- Holds a moulded-looking cap on the front of a leg cuff. The cap hides a strap's end and comes off when the strap is changed.
- Datum: outer face of the cuff's shell.
- Shell: 4 mm thick, tapped M4 right through.
- Under the shell lies a foam pad, with the wearer's leg behind it. Nothing may press into the pad.
- Cap: 4.5 mm hole; a flat seat 8.5 mm above the shell, in a round recess 25 mm across.
- It may stand up to 8 mm above that seat and is in plain view.
- Load: only the cap's weight and light knocks.
- 160 a year, four to a machine.

One turned piece does the work of a screw and a trim disc: a wide head with an M4 stud, in 6061 aluminium. At a few grams it adds little to the leg.

- The stud is 12 mm long, 0.5 mm less than the cap's 8.5 mm plus the shell's 4 mm. At the full 12.5 mm it would end level with the shell's inner face, with nothing in hand: a stud 0.2 mm too long in a cap 0.2 mm too thin would stand 0.4 mm into the pad. At 12 mm, the same errors leave it 0.1 mm short of the pad. The nominal stud still has 3 mm of full thread in the shell.
- Next to the head the stud is relieved to 3 mm for a length of 2 mm. The thread can run out there, and the head seats flat.
- The head is 24 mm across, with 0.5 mm of room all round in the recess, and spreads the clamping over the cap's seat. It is 5 mm high.
- Its rim is bevelled, so that clothing slides over it. A low, raised centre finishes the face.
- A hexagon socket in the raised centre, 2.5 mm across flats and 2.5 mm deep, lets a key tighten the knob and undo it for a new strap. Without it there would be nothing to turn the head by: it is smooth and round, and the recess leaves no room for fingers beside it.

CAD program (build123d, mm):

```python
"""Cuff knob. z = 0 is the head's underside, on the cap's seat, 8.5 mm above the shell's outer face; the stud points to -z."""

from build123d import *

CUFF_T = 4
KNOB_D = 24
KNOB_H = 5
KNOB_KEY, KNOB_KEY_DEEP = 2.5, 2.5  # hexagon socket: across flats, depth
ADD = Mode.ADD


def turned(profile, at=((0, 0),), mode=ADD, plane=Plane.XY):
    """Revolves (diameter, z) corners about each point."""
    body = Solid.revolve(Face(Wire.make_polygon([(d / 2, 0, z) for d, z in profile])), 360, Axis.Z)
    add([body.moved(plane.location * Pos(x, y)) for x, y in at], mode=mode)


KNOB_SEAT = 8.5
KNOB_SHORT = 0.5  # the stud ends so far short of the shell's inner face, to stay clear of the pad
KNOB_STEM, KNOB_RELIEF = KNOB_SEAT + CUFF_T - KNOB_SHORT, 2
KNOB_THREAD, KNOB_CROWN = [(3, -KNOB_STEM), (4, 0.5 - KNOB_STEM)], [(10, KNOB_H), (12, KNOB_H - 1), (KNOB_D - 3, KNOB_H - 1), (KNOB_D, KNOB_H - 2.5)]

with BuildPart() as knob:
    turned([(0, -KNOB_STEM), *KNOB_THREAD, (4, -KNOB_RELIEF), (3, -KNOB_RELIEF), (3, 0), (KNOB_D, 0), *KNOB_CROWN[::-1], (0, KNOB_H)])
    with BuildSketch(Plane.XY.offset(KNOB_H - KNOB_KEY_DEEP)):
        RegularPolygon(KNOB_KEY / 2, 6, major_radius=False)
    extrude(amount=KNOB_KEY_DEEP, mode=Mode.SUBTRACT)

result = knob.part
```
